Please design the holder for a robot's magnetic guide sensor, 100 a year. The sensor hangs under the front of the chassis, over wet and gritty paving, and needs shielding from stones at its front and both ends.

Take the road as zero height and the robot's middle plane as centre. The sensor is 164 mm wide, 30 mm deep and 28 mm high. Its face is normally 30 mm up and must be adjustable from 20 to 40 mm. Its front has two M5 threads, 60 mm either side of centre and 14 mm above its face. That front lies flush with the chassis's vertical front wall, whose lower edge is at 90 mm. The wall offers two M5 nuts at 112 mm, 35 mm either side of centre. Expect a 200 N knock from ahead at the lowest edge. Sills of 20 mm must pass under it at the normal setting.

Holding, shielding and adjusting can all be done by one sheet against the wall. It is 3 mm 5052, laser-cut, with two cheeks bent back, then tumbled and powder coated against the wet.

The cheeks stand 190 mm apart inside, which leaves 13 mm at each end of the sensor. They reach 36 mm back, past its 30 mm depth. The lower edge hangs 3 mm below the sensor's face, so stones meet the guard first; at the normal setting it clears the road by 27 mm.

Above the sensor the plate narrows to a 96 mm stem with two upright slots. They give 10 mm of travel each way.

The worst knock comes at the lowest setting, where the wall's edge supports the stem 73 mm above the guard's edge. Less the slot ends, about 88 mm of width is left there: 200 × 73 / (88 × 3² / 6) = 110 MPa, against a yield of about 195 MPa.

The model, in FreeCAD:

```python
"""Guide bracket. On the front wall; x outward from the wall, z from the sensor's face. It wraps the sensor's front and ends, and two slots set its height."""

import FreeCAD as App
import Part
from FreeCAD import Vector

TUB_Z = 90
SHEET, BEND_R = 3, 3  # chassis sheet
GUIDE = (164, 30, 28)
GUIDE_Z = 30
GUIDE_SCREW_Y = 60
GUIDE_GUARD, GUIDE_STEM_W, GUIDE_SLOT, GUIDE_ADJUST = (190, 36, 3), 96, (35, 112), 10  # the guard's width and depth, and how far it hangs below the face
CLEAR = {3: 3.4, 4: 4.5, 5: 5.5, 6: 6.6, 8: 9, 10: 11}


def prism(points, way):
    """A closed polygon, extruded."""
    return Part.Face(Part.makePolygon(points + points[:1])).extrude(way)


def bend(shape, x, y, r):
    """Rounds the two upright edges at x and +-y."""
    edges = [e for e in shape.Edges
             if abs(e.CenterOfMass.x - x) < 1e-4 and abs(abs(e.CenterOfMass.y) - y) < 1e-4
             and e.BoundBox.ZLength > 1]
    return shape.makeFillet(r, edges)


def slot(y, z, length, d):
    """A cutter for an upright slot through the front; length is between the end centres."""
    r, low, high = d / 2, z - length / 2, z + length / 2
    x = -1
    a, b = Vector(x, y + r, low), Vector(x, y + r, high)
    c, e = Vector(x, y - r, high), Vector(x, y - r, low)
    wire = Part.Wire([
        Part.LineSegment(a, b).toShape(),
        Part.Arc(b, Vector(x, y, high + r), c).toShape(),
        Part.LineSegment(c, e).toShape(),
        Part.Arc(e, Vector(x, y, low - r), a).toShape(),
    ])
    return Part.Face(wire).extrude(Vector(SHEET + 2, 0, 0))


GUIDE_SCREWS = [(s * GUIDE_SCREW_Y, GUIDE[2] / 2) for s in (-1, 1)]  # from the sensor's face

(width, depth, below), (slot_y, slot_z) = GUIDE_GUARD, GUIDE_SLOT
w, stem, top = width / 2, GUIDE_STEM_W / 2, slot_z + 2 * GUIDE_ADJUST - GUIDE_Z
half = [(width, -below), (width, GUIDE[2]), (w - 2 * GUIDE_ADJUST, GUIDE[2]), (stem, TUB_Z - GUIDE_Z), (stem, top)]

# the bent sheet, at full height
section = [(-depth, w), (0, w), (0, -w), (-depth, -w),
           (-depth, -w - SHEET), (SHEET, -w - SHEET), (SHEET, w + SHEET), (-depth, w + SHEET)]
guard = prism([Vector(x, y, -below) for x, y in section], Vector(0, 0, top + below))
guard = bend(guard, 0, w, BEND_R)
guard = bend(guard, SHEET, w + SHEET, BEND_R + SHEET)

# the outline seen from the front
outline = half + [(-y, z) for y, z in half[::-1]]
front = prism([Vector(-depth, y, z) for y, z in outline], Vector(2 * depth, 0, 0))
corners = [e for e in front.Edges
           if abs(e.CenterOfMass.z - top) < 1e-4 and abs(abs(e.CenterOfMass.y) - stem) < 1e-4]
front = front.makeFillet(5, corners)
guard = guard.common(front)

cutters = [Part.makeCylinder(CLEAR[5] / 2, SHEET + 2, Vector(-1, y, z), Vector(1, 0, 0)) for y, z in GUIDE_SCREWS]
cutters += [slot(s * slot_y, slot_z - GUIDE_Z, 2 * GUIDE_ADJUST, CLEAR[5]) for s in (-1, 1)]
guard = guard.cut(cutters)

result = guard.removeSplitter()
Part.show(result)
```
